A 400 V rotary switch hangs behind a control panel, and this part carries it there. We need 100,000 a year. Depths count from the panel's rear face, positions from the shaft axis, seen from the front.

- Panel: holes on a 36 mm square, or a level pair 30 mm apart. Two 2.9 mm tapping screws arrive from the front and reach 9 to 14 mm deep.
- Shaft: 9 mm journal from 0 to 3 mm; 13 mm collar from 11.3 to 13.8 mm.
- Stop plate: 37 mm across, from 14 to 15 mm, to be clamped against the detent housing behind it.
- Housing: takes 2.9 x 22 mm screws 15.5 mm above and below the axis. Their 2.4 mm high heads must clear the panel. Two 4.2 mm screw heads project 1.8 mm from it at (-18.7, 6.5) and (18.7, -6.5).

The hand can apply 2.5 N m. Room is 50 x 50 mm.

The plate has to serve two drilling patterns, guide the shaft and pass 2.5 N m to the panel. The 30 mm pair is the worse case: 2.5 N m / 0.030 m = 83 N a screw.

I chose flame-retardant polyamide with 30% glass, because the screws cut their threads in it and it sits in a 400 V switch. Injection moulding makes all the bosses in one shot.

- **Panel screws:** six 2.3 mm pilot holes run through bosses that end 14 mm deep, so the longest screw reach still has plastic round it.
- **Stop plate:** four 8 mm bosses end on its front face and clamp it. A 37.3 mm bore surrounds it.
- **Housing screws:** their heads sink 2.6 mm, which leaves 0.2 mm to the panel.
- **Shaft:** the bore is 9.3 mm. Its boss ends at 11.1 mm, 0.2 mm short of the collar.
- **Projecting screw heads:** hoods with 4.6 mm bores clear them.

The 3 mm flange bears on its rim and on lands round the panel holes, which back the screws' pull.

The part in CadQuery (millimetres):

```python
"""Fixing plate. Built from the panel face backward: it is turned about Y to go in."""

import cadquery as cq

DRAFT = 0.5
WALL = 1.2
PLAY = 0.2
RUN = 0.3
PILOT = 2.3
CLEAR = 3.2
HEAD_ROOM = 6
FRAME_HOLE = 10
CORNER_PITCH, PAIR_PITCH = 36, 30
CORNERS = [(x * CORNER_PITCH / 2, y * CORNER_PITCH / 2) for x, y in ((-1, 1), (1, -1), (1, 1), (-1, -1))]
PAIR = [(-PAIR_PITCH / 2, 0), (PAIR_PITCH / 2, 0)]
FLANGE, FLANGE_R, FLANGE_T, FACE_RECESS = 44, 4, 3, 0.8
NECK_D, NECK_BORE, NECK_L, BOSS_D = 40, 37.3, 15, 6.2
FIXING_Y = 15.5
FIXING_SINK = 2.6
FIXING_BOSS = 8
FIXINGS = [(0, FIXING_Y), (0, -FIXING_Y)]
TIE_X = 18.7
TIE_Y = 6.5
HOOD_D = 7
HOOD_BORE = 4.6
COLLAR_T = 2.5
JOURNAL = 9
STOP_T = 1
STOP_Y = NECK_L - STOP_T


hoods = [(TIE_X, TIE_Y), (-TIE_Y, TIE_X), (-TIE_X, -TIE_Y), (TIE_Y, -TIE_X)]
back = cq.Workplane("XY", origin=(0, 0, FLANGE_T))
top = cq.Workplane("XY", origin=(0, 0, NECK_L))

neck = cq.Sketch().circle(NECK_D / 2).push(hoods).circle(HOOD_D / 2).clean()
plate = back.placeSketch(neck).extrude(NECK_L - FLANGE_T, taper=2 * DRAFT)

# corner bosses on webs
webs = (
    cq.Sketch()
    .push(CORNERS)
    .circle(BOSS_D / 2)
    .reset()
    .parray(NECK_D / 2 + 1.5, 45, 360, 4)
    .rect(5, 1.6)
    .clean()
)
plate = plate.union(back.placeSketch(webs).extrude(STOP_Y - FLANGE_T, taper=2 * DRAFT))

plate = plate.cut(top.circle(NECK_BORE / 2).extrude(FLANGE_T - NECK_L, taper=2 * DRAFT))
plate = plate.cut(
    top.pushPoints(hoods).circle(HOOD_BORE / 2).extrude(FLANGE_T - NECK_L, taper=2 * DRAFT)
)

# these bosses clamp the stop plate
plate = plate.union(
    back.pushPoints(FIXINGS + PAIR)
    .circle(FIXING_BOSS / 2)
    .extrude(STOP_Y - FLANGE_T, taper=2 * DRAFT)
)

# the shaft's bearing
plate = plate.union(
    back.circle(JOURNAL / 2 + 1.8)
    .extrude(STOP_Y - COLLAR_T - 2 * PLAY - FLANGE_T, taper=DRAFT)
)

flange = (
    cq.Workplane("XY")
    .box(FLANGE, FLANGE, FLANGE_T, centered=(True, True, False))
    .edges("|Z")
    .fillet(FLANGE_R)
    .union(cq.Workplane("XY").pushPoints(hoods).circle(HOOD_D / 2).extrude(FLANGE_T))
)
plate = plate.union(flange)

# the face bears on its rim and on lands round the holes
lands = (
    cq.Workplane("XY")
    .circle(FRAME_HOLE / 2 + WALL)
    .extrude(FACE_RECESS)
    .union(
        cq.Workplane("XY")
        .pushPoints(CORNERS + PAIR)
        .circle((BOSS_D + 0.6) / 2)
        .extrude(FACE_RECESS)
    )
)
recess = (
    cq.Workplane("XY")
    .box(FLANGE - 3, FLANGE - 3, FACE_RECESS, centered=(True, True, False))
    .edges("|Z")
    .fillet(FLANGE_R - 1.5)
    .cut(lands)
)
plate = plate.cut(recess)

plate = plate.cut(
    cq.Workplane("XY")
    .pushPoints(FIXINGS)
    .circle((HEAD_ROOM - PLAY) / 2)
    .extrude(FIXING_SINK)
)

for places, diameter in ((FIXINGS, CLEAR), (CORNERS + PAIR, PILOT)):
    for length in (NECK_L, -NECK_L):
        plate = plate.cut(
            back.pushPoints(places).circle(diameter / 2).extrude(length, taper=-DRAFT)
        )

bore = (JOURNAL + RUN) / 2
plate = plate.cut(
    cq.Workplane("XZ")
    .polyline([(0, 0), (bore, 0), (bore, FLANGE_T), (bore + 0.15, NECK_L), (0, NECK_L)])
    .close()
    .revolve(360, (0, 0), (0, 1))
)

result = plate
```
